Behind the body of a tail-landing drone stands a fin that also serves as its third foot. A moulded truss inside it carries the ground's force; this part is the left half of its covering.

Datum: y back from the body's centre, z up from the tail.

- Truss: corners at y 27, z 24; y 47, z 140; and y 362, z 30. The covering bonds to its flanks and keeps its thin bars from buckling.
- Foot: a solid shoe at the lower edge, y 346 to 378, which alone may touch the ground.
- Ground: rises 4 degrees toward the back, and passes through z 15 at y 362.
- Body: the fin meets its curved back, and a rubber heel that ends at y 26 below z 19.
- The right half mirrors this one and joins it along the edges.
- Sunlight, wet grass; low mass, as it hangs far behind.
- 1,500 a year.

The truss takes the main force, so the skin has to be light and smooth and hold the bars in line. Formed ASA of 0.7 mm does this: about 0.046 m2 weighs some 35 g. It stands sunlight, and a forming tool with router trimming suits such a large, shallow shell.

The fin is about 12.5 mm thick at the body, where the moment is greatest, and thins to 3.6 mm at its end. The nose is rounded to 1.8 mm, and the flanks taper to a thin trailing edge where both halves are glued.

The lower edge is about 10 mm above the ground near the body, and closes to 1.7 mm just ahead of the shoe. Once the shoe rests on flat ground 1.5 mm is left. An edge that ran on in line with the shoe's sole would keep only some 0.2 mm, less than trimming and gluing may err, and the thin edge could land first. Behind the foot it sweeps up to z 68, so the end doesn't catch when the craft rocks back. The cut-out clears the top of the shoe by 0.3 mm, and its two ends run straight down to keep 0.3 mm there too; ends that lean in with the shoe's corners would close to about 0.1 mm at the lower edge, less than a router holds. Along the body's back the edge stands off by 0.4 mm up to z 60, from where the gap widens to 2 mm at the top, and at the heel by 0.8 mm, so that the skin carries no load by touching them. An even 0.4 mm would close at the top of the back: the truss's tongue has 0.2 mm of play over its 32 mm in the body, so a push on the foot tips the skin's upper corner, 87 mm above the tongue, in by 0.2 / 32 x 87 = 0.5 mm, and the tongue's bending adds to that. The other 1.5 mm of the gap are there for this bending.

CAD program (CadQuery, mm):

```python
"""Left fin skin."""

import math
import cadquery as cq

BODY_ROWS = [  # z, half width, belly, back
    (-45, 30, 6, 9), (0, 62, 1, 17), (20, 75, -6, 20), (82, 98, -24, 30), (150, 112, -39, 40), (212, 118, -49, 47), (296, 121, -57, 55), (380, 121, -60, 60), (440, 118, -61, 62),
    (500, 113, -61, 62), (540, 108, -60, 60), (575, 102, -57, 56), (632, 80, -47, 43), (660, 60, -37, 30), (677, 38, -25, 17), (685, 20, -15, 7), (688, 0, -4, -4)]
TRAILING_EDGE = -40  # z, in the middle of the body
AEROFOIL = [(-1, -7), (0, 0), (0.04, 0.28), (0.15, 0.7), (0.3, 0.95), (0.42, 1), (0.7, 0.68), (1, 0.23)]  # share of the way to the hinge, thickness squared
THICKEST = 0.42
ROOT_X, CHORD_Y, HINGE_Z = 129, 3, 232
DIHEDRAL, LEAN = 2, 4
EDGE_WEDGE = 0.3
SKIN = 0.9
THIN_SKIN = 0.7
REACH = 200
BEND_X = 467.5
LEG_AT = (BEND_X, -151, -73)
LEG_SPLAY = 19.5
LEG_D = 7
LEG_OUT = 194
BUMPER_TOP = (39, 19)
HEEL = (24, 13)
HEEL_Y = 13
FIN_ROWS = [(8, 152, 13), (100, 141, 11), (200, 134, 8.5), (300, 130, 6), (340, 129, 5), (362, 126, 4.4), (378, 119, 4), (395, 108, 3.8), (404, 94, 3.6)]  # y, leading edge, thickness
FIN_NOSE_R, FIN_FOOT_Y, FIN_TOE = 1.8, 362, [(372, 17), (384, 28), (396, 47), (404, 68)]
FIN_STATIONS = [10, 40, 75, 110, 145, 185, 220, 255, 290, 320, 342, 356, 366, 375, 383, 390, 396, 400, 403.5]
FIN_POINTS, FIN_STEEPEST, FIN_LAND = 24, 1, 0.7
SHOE_Y = (346, 378)
SHOE_H = 10
EDGE_CLEAR = 1.7  # from the ground to the skin's edge, just ahead of the shoe
BACK_GAP, GAP_RISE = 0.4, (60, 148, 1.6)  # along the body's back; rise: from z, to z, growth


def tan(degrees):
    return math.tan(math.radians(degrees))


def curve(rows, column=1):
    """A smooth function through a column of a table, that never overshoots it and runs on straight."""
    xs, ys = [r[0] for r in rows], [r[column] for r in rows]
    rates = [(d - c) / (b - a) for a, b, c, d in zip(xs, xs[1:], ys, ys[1:])]
    slopes = [rates[0], *(2 * p * q / (p + q) if p * q > 0 else 0 for p, q in zip(rates, rates[1:])), rates[-1]]

    def at(x):
        if not xs[0] < x < xs[-1]:
            k = 0 if x <= xs[0] else -1
            return ys[k] + slopes[k] * (x - xs[k])
        k = sum(start <= x for start in xs) - 1
        h = xs[k + 1] - xs[k]
        t = (x - xs[k]) / h
        return (1 + 2 * t) * (1 - t) ** 2 * ys[k] + t * (1 - t) ** 2 * h * slopes[k] + t * t * (3 - 2 * t) * ys[k + 1] + t * t * (t - 1) * h * slopes[k + 1]
    return at


def larger(a, b, blend):
    """The larger of two values, with a fillet where they come within blend of each other."""
    return max(a, b) + max(blend - abs(a - b), 0) ** 3 / (6 * blend * blend)


def root(square):
    return math.copysign(math.sqrt(abs(square)), square)


def wedge(half, distance, edge, slope=EDGE_WEDGE):
    """A half thickness that is brought down to a thin edge."""
    return -larger(-half, -edge - slope * distance, min(0.2 * abs(distance), 6) + 0.01)


fullness = curve(AEROFOIL)
body_width2 = curve([(z, w * w) for z, w, belly, back in BODY_ROWS])
body_flatness = curve([(z, (back - belly) / 2 / w) for z, w, belly, back in BODY_ROWS[:-2]])
body_middle = curve([(z, (belly + back) / 2) for z, w, belly, back in BODY_ROWS])


def body_back(z):
    """The height of the body's back, along its middle."""
    half = body_flatness(z) * math.sqrt(body_width2(z))
    return body_middle(z) + wedge(half, z - TRAILING_EDGE, SKIN + 0.1)


wing_frame = cq.Location((ROOT_X, CHORD_Y, HINGE_Z)) * cq.Location((0, 0, 0), (0, 0, DIHEDRAL))
leg_frame = wing_frame * cq.Location(LEG_AT) * cq.Location((0, 0, 0), (-LEG_SPLAY, 0, 0))
leg_end = cq.Location((0, 0, 0), (-LEAN, 0, 0)) * leg_frame * cq.Location((0, 0, LEG_D / 2 - LEG_OUT))
CLEAR = LEG_D / 2 - leg_end.toTuple()[0][2]

fin_front, fin_thick = curve(FIN_ROWS), curve(FIN_ROWS, 2)
shoe_back = curve([(FIN_ROWS[0][0], 1), (FIN_FOOT_Y - 20, (FIN_FOOT_Y - 20) * tan(LEAN) - CLEAR + 0.4), (FIN_FOOT_Y, FIN_FOOT_Y * tan(LEAN) - CLEAR + 0.2), *FIN_TOE])  # the shoe's sole
fin_back = curve([(FIN_ROWS[0][0], 1), (SHOE_Y[0], SHOE_Y[0] * tan(LEAN) - CLEAR + EDGE_CLEAR), *FIN_TOE])  # the skin's edge, higher ahead of the shoe, which so lands first


def fin_half(y, z):
    """The fin's half thickness."""
    share, edge = max(fin_front(y) - z, 0) / (fin_front(y) - fin_back(y)), THIN_SKIN + 0.25
    nose = root(FIN_NOSE_R ** 2 - max(FIN_NOSE_R - fin_front(y) + z, 0) ** 2)
    half = nose + max(fin_thick(y) / 2 - FIN_NOSE_R, 0) * fullness(min(share, THICKEST)) ** 0.7
    return wedge(half, z - fin_back(y), edge)


def spot(x, share):
    """A point of the fin's surface, a share of the way from the leading edge back."""
    z = fin_front(x) + (fin_back(x) - fin_front(x)) * (1 - math.cos(2.4 * share)) / (1 - math.cos(2.4))
    return cq.Vector(x, math.copysign(fin_half(x, z), share) if share else 0, z)


def inside(x, depth):
    """One side of a section, depth under the surface, from the leading edge back."""
    points = []
    for share in (k / FIN_POINTS for k in range(FIN_POINTS + 1)):
        out = cq.Vector(1, 0, 0).cross(spot(x, min(share + 0.004, 1)) - spot(x, share - 0.004)).normalized()
        sweep = (spot(x + 0.5, share) - spot(x - 0.5, share)).dot(out)
        slant = math.hypot(1, min(abs(sweep), FIN_STEEPEST))
        points.append(spot(x, share) - out * (depth * slant))
    points[-1] = spot(x, 1) - cq.Vector(0, depth * slant, 0)  # the trailing edge is cut square
    for k in range(1, 6):  # the inside of a sharp nose fills up
        points[k] = cq.Vector(x, points[0].y + max(points[k].y - points[0].y, 0.12 * k), min(points[k].z, points[k - 1].z - 0.03 * k))
    return points


def skin_section(x):
    """The skin's outline at a station. It ends in a small trimmed land at the leading edge."""
    a, b = [spot(x, k / FIN_POINTS) for k in range(FIN_POINTS + 1)], inside(x, THIN_SKIN)
    corner = spot(x, FIN_LAND / FIN_POINTS)
    land = cq.Vector(x, a[0].y, corner.z)
    tangents = [b[-2] - b[-1], cq.Vector(0, -abs(b[1].y - b[0].y), 0)]
    return cq.Wire.assembleEdges([
        cq.Edge.makeSpline([corner, *a[1:]], parameters=[FIN_LAND, *range(1, len(a))]),
        cq.Edge.makeLine(a[-1], b[-1]),
        cq.Edge.makeSpline(b[::-1], tangents=tangents, parameters=list(range(len(b))), scale=False),
        cq.Edge.makeLine(b[0], land),
        cq.Edge.makeLine(land, corner),
    ])


def fin_root_line():
    """As y, z: round the bumper's heel, and along the back. The gap widens upward, where the fin tips in by its tongue's play."""
    y, z = HEEL_Y + HEEL[1] + 0.8, BUMPER_TOP[1] + 0.8
    start, end, rise = GAP_RISE
    return [(y, -10), (y, z), *((body_back(k) + BACK_GAP + rise * max(k - start, 0) / (end - start), k) for k in (z, *range(35, 200, 15)))]


def shoe_plan(grown):
    """The room for the fin's foot, as y, z. Its ends run straight down, past the skin's edge."""
    front, rear = SHOE_Y
    return [(front - grown, 0), (rear + grown, 0), (rear + grown, shoe_back(rear) + SHOE_H / 2 + grown), (front - grown, shoe_back(front) + SHOE_H + grown)]


def make_left_fin_skin():
    """In the fin's frame: X is the craft's Y."""
    line = fin_root_line()
    plan = line + [(3 * REACH, line[k][1]) for k in (-1, 0)]
    shoe = cq.Workplane("XZ").polyline(shoe_plan(0.3)).close().extrude(REACH, both=True)
    room = cq.Workplane("XZ").polyline(plan).close().extrude(REACH, both=True).cut(shoe)
    skin = cq.Solid.makeLoft([skin_section(x) for x in FIN_STATIONS])
    return cq.Workplane(obj=skin).intersect(room)


result = make_left_fin_skin()
```
